- One of a pair that carry a robot's squeegee beam behind a pivot block. If a beam tip, 346 mm off centre, is caught in forward travel, the beam must pull off rearward at 150 to 200 N.
- Block: its side is 20 mm off centre, with two M6 threads 21 mm above the beam's flat top, 7 and 29 mm ahead of the block's rear face.
- Beam: M8 thread for a hand knob, 62 mm off centre and 33 mm behind that face. The knob's foot is 18 mm across.
- A hose cuff, 47 mm across, stands on the centre line 36 mm behind the face.
- The beam's pitch must be adjustable by about 4° each way.
- Wet, with detergent; 300 a year.

An angle joins the block's upright side to the beam's flat top. It is laser-cut from 4 mm stainless 304 and folded once, then tumbled, as cleaners reach in here.

The knob's slot is 12 mm wide and open to the rear, so a caught beam can slide out, once it has sheared its pins, without the knob being unscrewed. With 170 N at a tip, the near knob sees 170 × 408 / 124 = 560 N. A hand-tight knob that clamped the foot with 1.4 kN would slip at that, at a friction of 0.2 on two faces. But hands differ: 1.5 to 3 N m on the knob clamp with some 0.9 to 1.9 kN, and detergent can bring the friction down to 0.1, so the tip would let go anywhere from 57 to 228 N, and not at 150 to 200 N. Springs under the knob would even out the hands but not the friction: a set 1.4 kN still lets go anywhere from 85 to 170 N. So a shear pin at each knob holds the beam instead. The slot takes a sleeve 11 mm across that stands on the beam and on which the knob tightens solid. The sleeve's flange, 34 mm across, clears the foot by 0.3 mm, so that the foot isn't clamped. Under the flange, 13 mm ahead of the knob, a greased brass pin 4 mm across and 10 mm long stands in the beam and reaches up through a 4.2 mm hole in the foot. Its neck, 1.8 mm across where beam and foot meet, shears at 2.54 mm² × 220 MPa = 560 N, or 170 N at the tip, however hard the knob is turned; brass of 205 to 235 MPa gives 159 to 182 N. The beam then turns about the far knob and shears the pin there too, which takes only 560 × 13 / 408 = 18 N at the tip. A pin held in the flange might stay whole there, as the sleeve can turn on the beam. Two new pins are needed each time. The foot still rubs under the blades' load, so the exact force needs a test, wet with detergent, and the pin's neck is corrected by it. The beam's designer is asked for the pins' holes, 4.2 mm across and 6 mm deep, 62 mm off centre on each side and 20 mm behind the block's rear face.

Pitch is set at the block. The rear screw has a round hole, and the front one a slot with 1.5 mm either way, which over 22 mm is 3.9°. The flange's 0.3 mm lets the floor's drag tip the beam by about half a degree, always the same way, and the setting takes that up.

Behind the block the upright leg is cut away and the foot starts 32 mm off centre, 8.5 mm clear of the cuff.

The part in build123d (millimetres):

```python
"""Left beam holder. Its knob's slot is open to the rear: a squeegee that is caught is meant to shear two brass pins and pull off at about 170 N on its tip.

x runs out from the centre line, y to the rear and z up. The block's rear face is at y = 236, and the beam's flat top at z = 55."""

from build123d import *

BEAM_TOP = 55
KNOB_X = 62
KNOB_Y = 269
KNOB_SLOT = 12  # clears the sleeve that the knob tightens on, 11 across
PIN_HOLE, PIN_AHEAD = 4.2, 13  # for the shear pin that stands in the beam, ahead of the knob
BLOCK_W = 40
HOLDER_T, HOLDER_SCREW_YS, HOLDER_SCREW_Z, HOLDER_SET = 4, (207, 229), 76, 1.5  # slots set the blades' pitch by 4 degrees either way


def folded(corners, t, r):
    """The section of a sheet t thick whose middle line runs through the corners, bent to an inside radius r."""
    with BuildSketch() as section:
        with BuildLine():
            FilletPolyline(corners, radius=r + t / 2)
        trace(line_width=t)
    face = section.sketch.clean().face()
    return face if face.normal_at().Z > 0 else -face


x, z, (front, rear), end = (BLOCK_W + HOLDER_T) / 2, BEAM_TOP + HOLDER_T / 2, HOLDER_SCREW_YS, KNOB_Y + 14
with BuildPart() as holder:
    extrude(Plane.XZ.offset(-end) * folded([(x, HOLDER_SCREW_Z + 12), (x, z), (KNOB_X + 18, z)], HOLDER_T, HOLDER_T), amount=end - front + 11)
    with Locations((0, rear + 11 + 30, z)):  # room for the hose cuff
        Box(BLOCK_W + 6 * HOLDER_T, 60, 80, mode=Mode.SUBTRACT)
    with BuildSketch(Plane.XY.offset(z)):
        SlotCenterPoint((KNOB_X, end), (KNOB_X, KNOB_Y), KNOB_SLOT)
        with Locations((KNOB_X, KNOB_Y - PIN_AHEAD)):
            Circle(PIN_HOLE / 2)
    with BuildSketch(Plane.YZ.offset(x)):
        SlotCenterPoint((front, HOLDER_SCREW_Z), (front, HOLDER_SCREW_Z + HOLDER_SET), 6.4)
        with Locations((rear, HOLDER_SCREW_Z)):
            Circle(3.2)
    extrude(amount=HOLDER_T / 2, both=True, mode=Mode.SUBTRACT)

result = holder.part
```
